A small sumo robot needs a lid that shields its sensors and wiring and carries its circuit board. With the lid's top as z = 0, the axle near y = 0 and the front towards -y, it rests on three M3 standoffs at (±44.4, -56.8) and (0, 13.1). The floor below is 98 mm wide and lies 20 mm under the lid at the front standoffs and 25 mm at the rear one. Two wheels 32 mm in diameter turn on the axle, one on each side, from 24.8 to 46.8 mm off the middle. Three infrared sensors look out just above that floor, one forward at x = 0 and one to each side near y = -38, each through a lens plate 15.8 x 7.6 mm. Two M3 board spacers stand at (±31.5, -43), and cables up to 2.8 mm thick must pass upwards. A rival may strike the front with 100 N. The class allows 100 mm of width; 600 are needed a year, for indoor use.

Folded sheet gives a lid and three walls in one piece, and at 600 a year it needs no press tool. I use 1.52 mm DC01 steel, 98.2 mm wide, with skirts 20.4 mm deep at the front and sides. A 100 N blow at the foot of the front skirt puts 55 MPa on its bend when it spreads over the full width.

Each sensor gets a window open at the skirt's lower edge, 24 mm wide in front and 19.2 mm at the sides, so the lens plates stay clear. Four slots 4.6 mm wide let the cables through.

The front standoff holes come within 0.4 mm of both bends. Cut in the flat they would be pulled out of round, so they are drilled after folding. The skirts also carry slanted gills and vents. The finish is powder coat.

The model, in build123d:

```python
"""Cover."""

import math
from build123d import *

SIDES = (1, -1)  # the robot's left is +x, its right -x
M3_CLEAR = 3.4
BASE_CORNER = 4.5
TAIL_W = 48.6
TAIL_ROOT_R = 1
POST_X = 44.4
COVER_T, COVER_R, COVER_W, COVER_FRONT, COVER_REAR, COVER_END = 1.52, 1.2, 98.2, -61.6, -16.2, 16.7
SKIRT_H, SKIRT_CORNER = 20.4, 3
COVER_POST_Y, COVER_TAIL_POST_Y, COVER_HOLE_D = -56.8, 13.1, 3.2
CABLE_SLOT_L, CABLE_SLOT_W, FRONT_SLOT_Y, TAIL_SLOT_Y = 34.5, 4.6, -52.3, 5.8
SIDE_SLOT_X, SIDE_SLOT_Y, SIDE_SLOT_L = 41.3, -31.7, 18.6
SPACER_X, SPACER_Y, SPARE_HOLE_Y = 31.5, -43, -47.7
WINDOW_H, WINDOW_R, FRONT_WINDOW_W, SIDE_WINDOW_W, SIDE_WINDOW_Y = 10.1, 2, 24, 19.2, -38
GILL_X, GILL_PITCH, GILL_W, GILL_FOOT, GILL_H, GILL_SLOPE = 24, 7, 3.4, 15, 2.6, 20
VENT_REAR, VENT_TOP, VENT_PITCH, VENT_H, VENT_L = -19.3, 5, 4, 1.8, 14.3
COVER_FOLD = COVER_R + COVER_T


def mirrored(points):
    return [(s * x, y) for x, y in points for s in SIDES]


def row(count, pitch):
    return [(k - (count - 1) / 2) * pitch for k in range(count)]


def corners_at(sketch, points):
    return [v for v in sketch.vertices() if any(math.dist((v.X, v.Y), p) < 0.01 for p in points)]


TOP_W, TOP_FRONT = COVER_W - 2 * COVER_FOLD, COVER_FRONT + COVER_FOLD
COVER_FRONT_HOLES = mirrored([(POST_X, COVER_POST_Y)])


def cover_top():
    with BuildSketch() as top:
        with Locations((0, (TOP_FRONT + COVER_REAR) / 2)):
            Rectangle(TOP_W, COVER_REAR - TOP_FRONT)
        with Locations((0, (COVER_END + COVER_REAR) / 2)):
            Rectangle(TAIL_W, COVER_END - COVER_REAR)
        fillet(corners_at(top, mirrored([(TAIL_W / 2, COVER_END)])), BASE_CORNER)
        fillet(corners_at(top, mirrored([(TAIL_W / 2, COVER_REAR)])), TAIL_ROOT_R)
        with Locations((0, FRONT_SLOT_Y), (0, TAIL_SLOT_Y)):
            SlotOverall(CABLE_SLOT_L, CABLE_SLOT_W, mode=Mode.SUBTRACT)
        with Locations(mirrored([(SIDE_SLOT_X, SIDE_SLOT_Y)])):
            SlotOverall(SIDE_SLOT_L, CABLE_SLOT_W, rotation=90, mode=Mode.SUBTRACT)
        with Locations((0, COVER_TAIL_POST_Y)):
            Circle(M3_CLEAR / 2, mode=Mode.SUBTRACT)
        with Locations(mirrored([(SPACER_X, SPACER_Y), (SPACER_X, SPARE_HOLE_Y)])):
            Circle(COVER_HOLE_D / 2, mode=Mode.SUBTRACT)
    return top.sketch


def skirt(start, end, window_middle, window_w):
    """A skirt below its bend, with the sensor's window; y = 0 is the cover's top."""
    with BuildSketch() as plate:
        with Locations(((start + end) / 2, -(SKIRT_H + COVER_FOLD) / 2)):
            Rectangle(end - start, SKIRT_H - COVER_FOLD)
        with Locations((window_middle, -SKIRT_H)):
            Rectangle(window_w, 2 * WINDOW_H, mode=Mode.SUBTRACT)
        fillet(corners_at(plate, [(window_middle + u, v - SKIRT_H) for u in row(2, window_w) for v in (0, WINDOW_H)]), WINDOW_R)
    return plate.sketch


def front_skirt():
    plate, rise = skirt(-TOP_W / 2, TOP_W / 2, 0, FRONT_WINDOW_W), math.tan(math.radians(GILL_SLOPE))
    with BuildSketch() as front:
        add(plate)
        for k in range(3):
            x, top = GILL_X + k * GILL_PITCH, GILL_H - GILL_FOOT + k * GILL_PITCH * rise
            gill = [(x, -GILL_FOOT), (x + GILL_W, -GILL_FOOT), (x + GILL_W, top + GILL_W * rise), (x, top)]
            Polygon(*gill, align=None, mode=Mode.SUBTRACT)
            Polygon(*[(-u, v) for u, v in reversed(gill)], align=None, mode=Mode.SUBTRACT)
    return front.sketch


def side_skirt():
    plate = skirt(TOP_FRONT, COVER_REAR, SIDE_WINDOW_Y, SIDE_WINDOW_W)
    with BuildSketch() as side:
        add(plate)
        fillet(corners_at(side, [(COVER_REAR, -SKIRT_H)]), SKIRT_CORNER)
        for k in range(3):
            top, tip = -VENT_TOP - k * VENT_PITCH, VENT_REAR - VENT_L + k * VENT_PITCH
            Polygon((tip, top), (tip + VENT_H, top - VENT_H), (VENT_REAR, top - VENT_H), (VENT_REAR, top), align=None, mode=Mode.SUBTRACT)
    return side.sketch


top, front, side = cover_top(), Plane.XZ.offset(-COVER_FRONT) * front_skirt(), Plane.YZ.offset(COVER_W / 2) * side_skirt()
with BuildPart() as cover:
    extrude(side, COVER_T, dir=(-1, 0, 0))
    with BuildSketch(Plane.YZ.offset(TOP_W / 2)):
        with Locations(((TOP_FRONT + COVER_REAR) / 2, -COVER_T / 2)):
            Rectangle(COVER_REAR - TOP_FRONT, COVER_T)
    revolve(axis=Axis((TOP_W / 2, 0, -COVER_FOLD), (0, 1, 0)), revolution_arc=90)
    mirror(about=Plane.YZ)
    extrude(top, -COVER_T)
    with BuildSketch(Plane.XZ.offset(-TOP_FRONT)):
        Rectangle(TOP_W, COVER_T, align=(Align.CENTER, Align.MAX))
    revolve(axis=Axis((0, TOP_FRONT, -COVER_FOLD), (1, 0, 0)), revolution_arc=90)
    extrude(front, COVER_T, dir=(0, 1, 0))
    with Locations(COVER_FRONT_HOLES):
        Hole(M3_CLEAR / 2, depth=COVER_FOLD)

result = cover.part
```
